Frame that guides five keys in a toy's curved control panel.

- Datum: circuit board's top, under the middle key of the rear-facing panel's first row; x along the panel, z up, mm.
- Keys: 8.4 across at (0, 0), (0, ±14), (24, 0); 6.4 at (12, 0). Tops at z 14, travel 0.3. Each is 0.1 wider than that at z 7.0 and tapers upward by 0.6° a side. Each has a flange 2.2 wider, top at z 7.0, and on its +y side a rib 1.1 wide up to z 8.4. Keys must not turn or fall out.
- Cover above: underside an arc in x, radius 223.3, highest at x 12, z 10.6; skin 1.7 thick. Its opening runs 10 outside the triangle (-2.5, ±19), (31.5, 0), corners rounded.
- Board: 2.2 mm screws come up at (12, ±11), 4.9 above it.
- Hand pressure to 100 N; crumbs; indoors.
- 100,000 a year.

The bezel has to fill the cover's opening from below and hold the keys square. I make it a 1.4 mm ABS skin that follows the cover's arc 0.2 mm beneath it. Its edge runs about 1.6 mm under the cover all round, so it cannot be pulled out and crumbs have no straight way in.

Inside the opening a plinth rises 1.4 mm, to 0.5 below the cover's surface. Together with sleeves that reach down to z 7.4 it guides each key over about 4 mm, with 0.15 mm of play a side. The flanges stop against the sleeves 0.4 mm above their rest, so keys stay in. A 1.5 mm notch in each sleeve takes the key's rib and stops it turning.

Two 4.6 mm posts stand on the board and take its screws. A hard press right over one of them puts all 100 N on about 12 mm² of ring, which gives 8 MPa; ABS yields near 40. Sleeves, posts and notches all draw downward, so moulding needs no slides.

The part in FreeCAD (millimetres):

```python
"""Bezel."""

import math
import FreeCAD as App
import Part
from FreeCAD import Vector

WALL = 1.7
DRAFT = 1.0
SEAT_DRAFT = 0.6
PLAY = 0.2
SMALL_PILOT = 1.7
SMALL_BOSS = 4.6
CROWN_R = 225
CROWN_X = 12
CROWN_Z = 12.3
KEY_PITCH = 14
KEY_STEP = 12
KEY_D = 8.4
MENU_D = 6.4
KEY_FLANGE_Z = 7.4
ARROW_KEYS, MENU_KEY = [(0, -KEY_PITCH), (0, 0), (0, KEY_PITCH), (2 * KEY_STEP, 0)], (KEY_STEP, 0)
KEY_SIZES = [*((at, KEY_D) for at in ARROW_KEYS), (MENU_KEY, MENU_D)]
KEYPAD_CORNERS, KEYPAD_R, PLINTH_R, PLINTH_H = [(-2.5, -19), (31.5, 0), (-2.5, 19)], 10, 4.7, 1.4
BEZEL_SCREWS = [(12, -11), (12, 11)]
BEZEL_TOP = WALL + PLAY
BEZEL_T = 1.4
FAR = 150
UP = Vector(0, 0, 1)


def slope(angle):
    return math.tan(math.radians(angle))


def inward_normals(corners):
    """The inward normal of each side of a counter-clockwise polygon."""
    return [UP.cross(b - a).normalize() for a, b in zip(corners, corners[1:] + corners[:1])]


def inset(points, by, z):
    """The counter-clockwise polygon at height z, with every side moved inward."""
    corners = [Vector(x, y, z) for x, y in points]
    inward = inward_normals(corners)
    moved = [c + (m + n) * (by / (1 + m.dot(n))) for c, m, n in zip(corners, inward[-1:] + inward, inward)]
    return Part.makePolygon(moved + moved[:1])


def rectangle(length, width, at=(0, 0)):
    return [(at[0] + i * length / 2, at[1] + j * width / 2) for i, j in ((-1, -1), (1, -1), (1, 1), (-1, 1))]


def prism(points, z0, z1, draft=DRAFT):
    """A prism from z0, where it has its size, to z1; it narrows by the draft, or widens if that is negative."""
    return Part.makeLoft([inset(points, 0, z0), inset(points, (z1 - z0) * slope(draft), z1)], True, True)


def post(at, d, z0, z1, draft=DRAFT):
    """A round boss or hole, d across at z0, that narrows by the draft toward z1."""
    height = z1 - z0
    return Part.makeCone(d / 2, d / 2 - height * slope(draft), height, Vector(at[0], at[1], z0))


def pilot(at, d, z0, z1, draft=SEAT_DRAFT):
    """A cored hole, d across halfway down, with a lead-in at z0."""
    mouth = d + (z1 - z0) * slope(draft)
    return [post(at, mouth, z0, z1, draft), post(at, mouth + 0.6, z0, z0 + 0.4, 45)]


def crown(x, depth=0):
    return CROWN_Z - CROWN_R + math.sqrt((CROWN_R - depth) ** 2 - (x - CROWN_X) ** 2)


def below_crown(depth):
    return Part.makeCylinder(CROWN_R - depth, 2 * FAR, Vector(CROWN_X, -FAR, CROWN_Z - CROWN_R), Vector(0, 1, 0))


def keypad(radius, z):
    """The outline at a radius around the keypad corners."""
    corners = [Vector(x, y, z) for x, y in KEYPAD_CORNERS]
    outward = [n * -1 for n in inward_normals(corners)]
    edges = []
    for i, c in enumerate(corners):
        m, n = outward[i - 1], outward[i]
        middle = (m + n).normalize()
        following = corners[(i + 1) % len(corners)]
        edges.append(Part.Arc(c + m * radius, c + middle * radius, c + n * radius).toShape())
        edges.append(Part.LineSegment(c + n * radius, following + n * radius).toShape())
    return Part.Wire(edges)


def keypad_prism(radius, z0, z1, draft=DRAFT):
    return Part.makeLoft([keypad(radius, z0), keypad(radius - (z1 - z0) * slope(draft), z1)], True, True)


bezel = keypad_prism(KEYPAD_R + 1.8, 0, 15).common(below_crown(BEZEL_TOP))

# the plinth, notched in the middle of each side
plinth = keypad_prism(PLINTH_R + 1, 6, 14, 10)
for a, b in zip(KEYPAD_CORNERS, KEYPAD_CORNERS[1:] + KEYPAD_CORNERS[:1]):
    notch = prism([(PLINTH_R - 1.2, -2.5), (PLINTH_R + 3, -7), (PLINTH_R + 3, 7), (PLINTH_R - 1.2, 2.5)], 6, 14, -10)
    middle = Vector((a[0] + b[0]) / 2, (a[1] + b[1]) / 2, 0)
    angle = math.degrees(math.atan2(b[1] - a[1], b[0] - a[0])) - 90
    notch.Placement = App.Placement(middle, App.Rotation(UP, angle))
    plinth = plinth.cut(notch)
plinth = plinth.common(below_crown(BEZEL_TOP - PLINTH_H))
bezel = bezel.fuse(plinth).removeSplitter()
bezel = bezel.cut(below_crown(BEZEL_TOP + BEZEL_T))

# sleeves and screw posts
posts = [post(at, d + 2.8, KEY_FLANGE_Z, 14, -DRAFT) for at, d in KEY_SIZES]
posts += [post(at, SMALL_BOSS, 0, 14, -SEAT_DRAFT) for at in BEZEL_SCREWS]
post_limit = below_crown(BEZEL_TOP + BEZEL_T / 2)
bezel = bezel.fuse([p.common(post_limit) for p in posts]).removeSplitter()

for at, d in KEY_SIZES:
    bezel = bezel.cut(post(at, d + 2 * PLAY, KEY_FLANGE_Z, 14, SEAT_DRAFT))
    bezel = bezel.cut(prism(rectangle(1.5, 3.6, at=(at[0], at[1] + d / 2)), KEY_FLANGE_Z, KEY_FLANGE_Z + 1.5))
for at in BEZEL_SCREWS:
    for hole in pilot(at, SMALL_PILOT, 0, crown(KEY_STEP, BEZEL_TOP + BEZEL_T)):
        bezel = bezel.cut(hole)

result = bezel.removeSplitter()
Part.show(result)
```
